- Housing of a four-way hydraulic spool valve. 100,000 a year, one per valve.
- Datum: middle of the mounting face; X toward the solenoid, Z up.
- Manifold, ISO 4401-03: P (-1.25, 10.4), A (7.55, 0), B (-9.95, 0), T (-1.25, -10.4), ports 7.5 mm at most, sealed by 8.8 x 1.9 O-rings. M5 screws from above at (-20.25, ±16.25) and (20.25, ±15.5).
- Spool: 12 mm, axis at Z 22. Its two 3.6 mm lands sit 8.5 mm either side of its centre, which moves from X 0.8 to -3.2.
- Both ends, at X ±34: M20 x 1 shanks 8 mm long, each with a 17.8 x 2.4 O-ring on an 18 mm neck.
- Solenoid end: a 4 mm peg, 3 mm long, at Y -17.5, Z 12.
- Top, at Z 45: terminal box on M4 screws at (-6, 14.2) and (6, -14.2).
- P, A and B 350 bar; tank 160 bar; 60 L/min. Neighbouring valves at 50 mm pitch.

The oil needs ring-shaped chambers wider than the bore and a tank passage round them. Drilling can't make those without plugs, so the body is ductile iron, sand cast round one core.

Five chambers, T, B, P, A, T, lie at 8.5 mm pitch about X -1.2, midway between ports A and B. The edges of A and B time the spool, so they are cored 3.5 mm wide and machined to 5 mm. With 3.6 mm lands and 4 mm of travel, each shut edge laps by 1.3 mm. At the bore, 3.75 mm of iron is left between P and each work chamber.

A 2 mm hole joins each end room to tank, so the spool is balanced lengthwise. The 12 mm bore is honed.

Port recesses 1.4 mm deep squeeze the 1.9 mm rings by 26%. The 22 mm end glands squeeze theirs by 17%. At 46 mm wide, the body leaves 4 mm to the next valve.

The model, in build123d:

```python
"""Body."""

from math import radians, tan
from build123d import *

ON = (Align.CENTER, Align.CENTER, Align.MIN)
UNDER = (Align.CENTER, Align.CENTER, Align.MAX)
BODY_L, BODY_W, BODY_H = 68, 46, 45
END, AXIS_Z = BODY_L / 2, 22
RECESS_L, RECESS_H, RECESS_Z, RECESS_DEPTH = 23.5, 22.5, 27.5, 1.5
BOLT_X, BOLT_D, BOLT_SINK_D, BOLT_SEAT = 20.25, 5.5, 9.5, 38  # ISO 4401-03 (NG6) mounting face
BOLTS = [(-BOLT_X, 16.25), (BOLT_X, 15.5), (BOLT_X, -15.5), (-BOLT_X, -16.25)]
PORTS = {"P": (-1.25, 10.4), "A": (7.55, 0), "B": (-9.95, 0), "T": (-1.25, -10.4)}  # ISO 4401-03, the solenoid at the A end
PORT_D, PORT_DEPTH = 7, {"P": 14, "A": 12, "B": 12, "T": 11}
DRILL_POINT = PORT_D / 2 * tan(radians(20))
PORT_SEAL_D, PORT_SEAL_DEPTH = 12.5, 1.4  # for P9 O-rings
BORE_D, BORE_HALF, BORE_X = 12, 21.8, -1.2  # honed bore, centred between ports A and B
CHAMBER_D, CHAMBER_W, CHAMBER_PITCH, CORE_R = 18, 4.5, 8.5, 1.5  # chambers T, B, P, A, T
WORK_D, WORK_DROP = 23, 2  # chambers A and B are wider toward their ports
EDGE_D, EDGE_W, EDGE_STOCK = 15, 5, 0.75  # machined metering edges of A and B
ARCH_H, GALLERY_IN, GALLERY_OUT, GALLERY_W, GALLERY_SWEEP = 15.8, 13, 17.5, 7.5, 145  # tank gallery
THREAD_D = 20
THREAD_PITCH = 1
TAP_DEPTH = 9.5
GLAND_D = 22
GLAND_L = 3
GLAND_LEAD = 0.55
VENT_D, VENT_R = 2, 8.2  # joins each end room to tank
BOX_SCREWS, BOX_TAP_DEPTH = [(-6, 14.2), (6, -14.2)], 8.5  # M4
PEG_AT = (-17.5, -10)
PEG_HOLE_D = 4.2
PEG_HOLE_L = 3.5


def turned(*profile):
    """A round piece about X, from its (x, radius) outline."""
    with BuildPart() as piece:
        with BuildSketch():
            Polygon(*profile, align=None)
        revolve(axis=Axis.X)
    return piece.part


def rod(d, x0, x1, bore=0):
    return turned((x0, bore / 2), (x1, bore / 2), (x1, d / 2), (x0, d / 2))


def oil_ways():
    """The cored rooms of the body, about the middle of its bore."""
    mean, thick, tank = (GALLERY_IN + GALLERY_OUT) / 2, GALLERY_OUT - GALLERY_IN, 2 * CHAMBER_PITCH
    with BuildPart() as ways:
        with BuildLine(Plane.XZ) as arch:
            FilletPolyline((-tank, 0), (-tank, ARCH_H), (tank, ARCH_H), (tank, 0), radius=4.5)
        with BuildSketch():
            with Locations((-tank, 0)):
                RectangleRounded(CHAMBER_W - 0.2, GALLERY_W + 3, CORE_R)
        sweep(path=arch.wire())
        with BuildPart() as leg:  # from the arch round to port T
            with BuildSketch(Plane.YZ):
                SlotArc(Edge.make_circle(mean, start_angle=90, end_angle=90 + GALLERY_SWEEP), thick)
            extrude(amount=GALLERY_W / 2, both=True)
            fillet(leg.faces().filter_by(Axis.X).edges(), CORE_R)
        for k in range(-2, 3):
            half, d, drop = (EDGE_W / 2 - EDGE_STOCK, WORK_D, WORK_DROP) if k % 2 else (CHAMBER_W / 2, CHAMBER_D, 0)
            with BuildPart() as chamber:
                with BuildSketch(Plane.YZ.offset(k * CHAMBER_PITCH)) as face:
                    with Locations((0, -drop)):
                        Circle(d / 2)
                    if k == 0:  # lobe down to port P
                        SlotCenterPoint((PORTS["P"][1] / 2, (PORT_DEPTH["P"] - AXIS_Z) / 2), (0, 0), PORT_D + 2)
                        fillet([v for v in face.vertices() if v.X > 0 and abs(Vector(v).length - CHAMBER_D / 2) < 0.01], 3)
                extrude(amount=half, both=True)
                fillet(chamber.faces().filter_by(Axis.X).edges(), CORE_R)
    return ways.part


def side_recess(stock=0):
    with BuildPart() as recess:
        with BuildSketch(Plane.XZ.offset(BODY_W / 2 - RECESS_DEPTH)):
            with Locations((0, RECESS_Z)):
                RectangleRounded(RECESS_L, RECESS_H, 1.2)
        extrude(amount=RECESS_DEPTH + stock, taper=-10)
    return recess.part


with BuildPart() as body:
    Box(BODY_L, BODY_W, BODY_H, align=ON)
    chamfer(body.edges(), 0.3)
    add(side_recess(), mode=Mode.SUBTRACT)
    with Locations((BORE_X, 0, AXIS_Z)):
        add(oil_ways(), mode=Mode.SUBTRACT)
        add(rod(BORE_D, -BORE_HALF, BORE_HALF), mode=Mode.SUBTRACT)
        for x in (-CHAMBER_PITCH, CHAMBER_PITCH):
            add(rod(EDGE_D, x - EDGE_W / 2, x + EDGE_W / 2), mode=Mode.SUBTRACT)
    for side in (1, -1):
        depth = END - BORE_HALF - side * BORE_X
        with Locations(Plane((side * END, 0, AXIS_Z), x_dir=(0, 0, 1), z_dir=(side, 0, 0))):
            CounterBoreHole(THREAD_D / 2, GLAND_D / 2, GLAND_L, TAP_DEPTH)
            Hole((THREAD_D - THREAD_PITCH) / 2, depth)
            Cone(GLAND_D / 2, GLAND_D / 2 + GLAND_LEAD, GLAND_LEAD / tan(radians(30)), align=UNDER, mode=Mode.SUBTRACT)
            with Locations((VENT_R, 0)):
                Hole(VENT_D / 2, depth + 4)
    with Locations((END, PEG_AT[0], AXIS_Z + PEG_AT[1])):
        add(rod(PEG_HOLE_D, -PEG_HOLE_L, 0), mode=Mode.SUBTRACT)
    for name, (x, y) in PORTS.items():
        with Locations(Plane((x, y, 0), z_dir=(0, 0, -1))):
            CounterBoreHole(PORT_D / 2, PORT_SEAL_D / 2, PORT_SEAL_DEPTH, PORT_DEPTH[name])
            with Locations((0, 0, -PORT_DEPTH[name])):
                Cone(0, PORT_D / 2, DRILL_POINT, align=UNDER, mode=Mode.SUBTRACT)
    with Locations(*[(x, y, BODY_H) for x, y in BOLTS]):
        CounterBoreHole(BOLT_D / 2, BOLT_SINK_D / 2, BODY_H - BOLT_SEAT)
    with Locations(*[(x, y, BODY_H) for x, y in BOX_SCREWS]):
        Hole(2, BOX_TAP_DEPTH)
        Hole(1.65, BOX_TAP_DEPTH + 1.2)

result = body.part
```
